Each side of a home inverter has a recessed bay, closed at the back by a flat panel that carries the sockets. This part seals the panel to the cast housing. All places are from the panel's centre.

- Panel: 111 x 398 mm, corner radius 3 mm.
- Opening in the housing behind it: 86 x 372 mm, corner radius 6 mm. A bridge across it needs no seal.
- Ten screws: 48 mm to either side, at heights of 0, ±95 and ±190 mm. They seal under their own heads.
- Round each screw the housing has a stop 7.5 mm across, with a 0.6 mm fillet at its foot. The stops keep the gap at 2 mm.
- Keep rain and dust out to IP55, at -10 to 55 °C.
- The left and right bays have the same pattern; together they need 40,000 parts a year.

The screws seal under their heads, so water has to be stopped only between them and the panel's edge. That settles the path of the gasket.

It is die cut from closed-cell silicone foam 3 mm thick. The stops let it down to 2 mm, a squeeze of one third. Its outline is the panel's, 111 x 398 mm, and its window matches the 86 x 372 mm opening.

The holes for the stops are 8.7 mm: 7.5 plus a 0.6 mm fillet on each side, so no foam is caught on a fillet and holds the panel off. At the six middle screws such a hole would leave a strip only 0.65 mm wide toward the window, which would tear. There the hole is opened into the window as a notch. Outside it, 3.15 mm of foam runs on unbroken. The four corner holes have enough foam round them and stay closed.

The pattern is symmetrical, so one die serves both bays.

CAD program (CadQuery, mm):

```python
"""Panel gasket. Runs outside the panel's screws, which seal under their heads."""

import math
import cadquery as cq


def spaced(count, pitch):
    return [(k - (count - 1) / 2) * pitch for k in range(count)]


ROOT_R = 0.6
UNSQUEEZED = {1: 1.5, 1.5: 2.5, 2: 3, 2.5: 4, 4: 6, 9: 12}  # a gasket's sheet of foam, by the gap that its stops leave
PANEL = (111, 398, 3)
PANEL_GASKET_T = 2
PANEL_WINDOW = (86, 372, 6)
PANEL_SCREWS, PANEL_STOP_D = [(u, v) for u in spaced(2, 96) for v in spaced(5, 95)], 7.5


def plate(size, t):
    """A plate on z = 0. size: width, height and corner radius."""
    w, h, r = size
    return cq.Workplane("XY").box(w, h, t, centered=(True, True, False)).edges("|Z").fillet(r)


t = UNSQUEEZED[PANEL_GASKET_T]
d = PANEL_STOP_D + 2 * ROOT_R

# The screws beside the window get notches that open into it, the others round holes
notches = [(u - math.copysign(d / 2, u), v) for u, v in PANEL_SCREWS if abs(v) < PANEL_WINDOW[1] / 2]
holes = [(u, v) for u, v in PANEL_SCREWS if abs(v) >= PANEL_WINDOW[1] / 2]

result = (
    plate(PANEL, t)
    .cut(plate(PANEL_WINDOW, t))
    .cut(cq.Workplane("XY").pushPoints(notches).slot2D(2 * d, d).extrude(t))
    .cut(cq.Workplane("XY").pushPoints(holes).circle(d / 2).extrude(t))
)
```
